Inside the top of a rover's mast a small gearmotor turns the camera head through two spur gears of module 0.5, with 40 and 24 teeth. We need the part that holds the motor below the gears and keeps dust out of them.

From the pan axis, x forward: the mast's bore is 41.8 x 26.8 mm, with its middle at x 9. The gear housing ends in a flat rim with M2 threads at x 26.7, y ±9. The motor is 16 mm in diameter and weighs 42 g; it has a 7 mm pilot and two M2 threads 12 mm apart across the mast. Two cables, 2.5 and 2 mm, come down on the pan axis through a grommet. The gears push the motor with up to 40 N. Mesh must be adjustable at assembly. Two a year.

The gears set the motor's place: 0.5 x (40 + 24) / 2 = 16 mm from the pan axis. Everything else here is flat, so a laser-cut plate of 1.5 mm 5052 does it, with no machining.

It is 41 x 26 mm, which leaves 0.4 mm to the mast's bore all round and covers the gear room from below. The motor's pilot sits in a 7.1 mm hole, held by two M2 screws.

Mesh is adjusted with the plate itself. Its two fixing holes are 2.4 mm for M2, so it can slide 0.2 mm each way before the screws are tightened, less than its gap in the mast. Friction under two M2 heads then holds the 40 N of the teeth. Both screws sit beyond the motor at the front, where the housing has metal.

An 8 mm hole on the pan axis takes the grommet, so the cables don't rub on a cut edge as the head turns.

The part in CadQuery (millimetres):

```python
"""Pan motor plate. The play round its two screws sets the gears' mesh."""

import cadquery as cq

CLEAR = {2: 2.4, 2.5: 2.9, 3: 3.4, 4: 4.5}
GROMMET_HOLE = 8
MAST_X = 160
MAST_L = 45
MAST_W = 30
MAST_WALL = 2
MAST_R = 3
MAST_SKIM = 0.4
PAN_X = 151
SPUR_MODULE = 0.5
PAN_TEETH = 40
PINION_TEETH = 24
PAN_CENTRES = SPUR_MODULE * (PAN_TEETH + PINION_TEETH) / 2
PLATE_T, PLATE_SCREWS, STEPPER_PCD = 1.5, [(26.7, y) for y in (-9, 9)], 12
STEPPER_PILOT = 7


def spigot_plan(play):
    """The bore at the mast's top, less that play, about the pan axis."""
    x, y = [size / 2 - MAST_WALL + MAST_SKIM - play for size in (MAST_L, MAST_W)]
    return (
        cq.Sketch()
        .push([(MAST_X - PAN_X, 0)])
        .rect(2 * x, 2 * y)
        .reset()
        .vertices()
        .fillet(MAST_R)
    )


plate = (
    cq.Workplane("XY")
    .placeSketch(spigot_plan(0.4))
    .extrude(PLATE_T)
    .faces(">Z")
    .workplane(origin=(0, 0, 0))
    .pushPoints([(0, 0)])
    .hole(GROMMET_HOLE)
    .pushPoints([(PAN_CENTRES, 0)])
    .hole(STEPPER_PILOT + 0.1)
    .pushPoints([(PAN_CENTRES, y * STEPPER_PCD / 2) for y in (-1, 1)])
    .hole(2.2)
    .pushPoints(PLATE_SCREWS)
    .hole(CLEAR[2])
)

result = plate
```
